- Job: carry a small shelf with two electronics housings across the inside of an underwater vehicle.
- Datum: the vehicle's centreline.
- Supports: two plastic posts centred 196 mm to each side, each 30 mm long with a 14.1 mm bore. A set screw in each post presses on this part from above.
- Shelf: rests on two plastic clamps centred 64 mm to each side, each 34 mm long with the same bore.
- Load: the shelf and housings weigh about 3 kg, centred 63 mm behind the bore's axis. A stud 10.5 mm ahead of it holds them down and level, so each clamp presses with about 103 N.
- It must slide in from one side during assembly.
- Environment: sea water to 1000 m.
- Volume: 30 a year.

Everything that holds this part has a 14.1 mm bore, so a plain 14 mm outside diameter slides through all four pieces. Drawn 316 tube needs only sawing to length.

The wall is 2 mm. Each clamp's 103 N acts 132 mm inboard of its post, which gives 13.6 N m. The tube's section modulus is 199 mm³, so the stress is 68 MPa, and 316 leaves room for knocks on deck. A solid bar would weigh 0.53 kg against 0.26 kg, and every gram that sinks has to be floated.

The ends stay open. The bore floods, so the sea's pressure doesn't load the wall. At 428 mm long, the tube stands 3 mm out of each post. It has no holes, because the set screws grip it anywhere.

The model, in CadQuery:

```python
"""Cross tube. Its axis is z, which runs across the vehicle; the centreline is at z = 0."""

import cadquery as cq

RAIL_X = 196
TUBE_D = 14

result = (
    cq.Workplane("XY")
    .circle(TUBE_D / 2)
    .circle((TUBE_D - 4) / 2)
    .extrude(RAIL_X + 18, both=True)
)
```
